The rear chuck of a tube cutting machine is turned by this gear, which also carries the chuck's faceplate on four posts. Axial sizes count forward from the spindle's flange.

- Spindle: flange 160 mm; spigot 79.97 mm, reaching 26.8 mm forward. Eight M8 screws on a 139 mm circle pass from the front through gear and flange.
- Pinion: module 3, 36 teeth, 20 degrees, from 0 to 25 mm, 256.5 mm from the gear's axis. Its bore is 0.02 mm wider than its shaft, for retaining compound. An eccentric bush shifts it by up to 0.35 mm either way, to set the mesh.
- Posts: they stand at 25 mm, ±63.05 mm from the axis both ways, on spigots of 20 x 4 mm. Their M10 screws end at 2 mm.
- Moving racks begin at 27 mm. The housing's wall ends at -5 mm. The carriage plate lies 235 mm below the axis.
- Peak torque 510 N m, at up to 80 rpm.
- Play of the mesh: at most 0.03 mm on a tube of 200 mm.
- Oiled by a brush; metal dust.
- 200 a year.

The centre distance fixes the teeth: 2 x 256.5 / 3 - 36 = 135. That is a pitch radius of 202.5 mm, twice the tube's. The 0.05 mm of backlash cut into the mesh therefore shrinks to 0.025 mm at the tube's surface.

At peak torque the teeth carry 510 / 0.2025 = 2,520 N over 25 mm of width. They reverse all day in dust, so I chose 42CrMo4, hobbed, ground and then nitrided. Nitriding distorts little, so the teeth can be ground before it. They need it for the play: 0.03 mm at the tube is 0.061 mm in the mesh. Good hobbed teeth run out by about 0.05 mm on the gear and 0.03 mm on the pinion, which changes the play by 2 x tan 20° x 0.08 = 0.058 mm and leaves almost nothing to run free. With both ground to half that runout, it changes by 0.029 mm. The bush is set for 0.02 mm at the tightest point, so the widest is 0.049 mm, or 0.024 mm at the tube. That holds only if gear and pinion run as true once mounted. The gear's bore has 0.03 mm of play on the spigot and the pinion 0.02 mm on its shaft, which could add 2 x tan 20° x 0.05 = 0.036 mm and bring the tube to 0.042 mm, too much. So both must be clocked over their teeth, to 0.025 mm on the gear before its screws are tightened, and to 0.015 mm on the pinion before its compound sets. The 80 mm bore and the posts' seats are ground afterwards, as they centre the chuck.

- The M8 heads are sunk 10 mm, because the racks pass 2 mm in front of the gear.
- The posts' seats are 4.5 mm deep for 4 mm spigots, so the posts bear on their shoulders. Their M10 threads go right through.
- Four 70 mm holes between the posts take out 3 kg that the servo would have to accelerate.

CAD program (FreeCAD, mm):

```python
"""Rear gear. z = 0 lies 102 mm in front of the spindle's flange.

stock: left in the posts' seats until the gear is hard. The bore and the teeth are drawn finished; their grinding stock must be added.
"""

import math
import FreeCAD as App
import Part
from FreeCAD import Vector


def turned(x, y, angle):
    c, s = math.cos(math.radians(angle)), math.sin(math.radians(angle))
    return (x * c - y * s, x * s + y * c)


def circle(diameter, count, z=0, start=0):
    return [Vector(*turned(diameter / 2, 0, start + 360 * k / count), z) for k in range(count)]


def square(side, z=0):
    half = side / 2
    return [Vector(x, y, z) for x in (-half, half) for y in (-half, half)]


PITCH = {10: 1.5}
CLEARANCE = {8: 9}
COUNTERBORE = {8: 14}
BACKLASH = {3: 0.025}  # off each tooth's thickness, by the module
FACE_BACK = -43
SLIDE_PLAY = 0.05
JAW_MODULE = 2
DRIVE_MODULE = 3
SPACER_D = 30
REAR_TEETH = 135
REAR_GEAR_Z = (-102, -77)
CENTRE_TEETH = 32
CENTRE_R = JAW_MODULE * CENTRE_TEETH / 2
RACK_BACK = CENTRE_R + 16
REAR_PILOT = 80
LIGHTENING_D = 70
# Screws: diameter, length, points under the heads
REAR_GEAR_SCREWS = (8, 65, circle(139, 8, REAR_GEAR_Z[1] - 10, 22.5))
REAR_POSTS = square(2 * (RACK_BACK + SLIDE_PLAY) + SPACER_D)
POST_SPIGOT, POST_SEAT = (20, 4), 4.5  # spigots locate them in gear and faceplate
REAR_POST_SCREWS = (10, 80, [Vector(p.x, p.y, FACE_BACK + 23) for p in REAR_POSTS])


def disc(diameter, z0, z1, at=(Vector(0, 0, 0),)):
    """A cylinder from z0 to z1 at each place."""
    return [Part.makeCylinder(diameter / 2, z1 - z0, p + Vector(0, 0, z0)) for p in at]


def gear_outline(module, teeth):
    """Involute teeth of 20 degrees, the first one on +x."""
    pitch = module * teeth / 2
    base, tip, root = pitch * math.cos(math.radians(20)), pitch + module, pitch - 1.25 * module

    def involute(r):
        angle = math.acos(base / r)
        return math.tan(angle) - angle

    def point(r, tooth, side):
        half = (math.pi * module / 2 - BACKLASH[module]) / (2 * pitch) + involute(pitch) - involute(r)
        return Vector(*turned(r, 0, 360 * tooth / teeth + side * math.degrees(half)), 0)

    middle, edges = (root + tip) / 2, []
    for k in range(teeth):
        edges += [
            Part.Arc(*(point(r, k, -1) for r in (root, middle, tip))).toShape(),
            Part.LineSegment(point(tip, k, -1), point(tip, k, 1)).toShape(),
            Part.Arc(*(point(r, k, 1) for r in (tip, middle, root))).toShape(),
            Part.LineSegment(point(root, k, 1), point(root, k + 1, -1)).toShape(),
        ]
    return Part.Face(Part.Wire(edges))


def sink(screws):
    """Clearance holes with counterbores."""
    d, length, points = screws
    return disc(CLEARANCE[d], -length, 0, points) + disc(COUNTERBORE[d], 0, 2 * d, points)


def tap(screws):
    """Tapped holes, to three pitches past the screws' tips."""
    d, length, points = screws
    return disc(d, -length - 3 * PITCH[d], 0, points)


stock = 0

outline = gear_outline(DRIVE_MODULE, REAR_TEETH).translated(Vector(0, 0, REAR_GEAR_Z[0]))
gear = outline.extrude(Vector(0, 0, REAR_GEAR_Z[1] - REAR_GEAR_Z[0]))
gear = gear.cut(disc(REAR_PILOT, *REAR_GEAR_Z))
gear = gear.cut(disc(LIGHTENING_D, *REAR_GEAR_Z, circle(270, 4)))
gear = gear.cut(sink(REAR_GEAR_SCREWS))
gear = gear.cut(disc(POST_SPIGOT[0] - stock, REAR_GEAR_Z[1] - POST_SEAT, REAR_GEAR_Z[1], REAR_POSTS))
gear = gear.cut(tap(REAR_POST_SCREWS))

result = gear
Part.show(result)
```
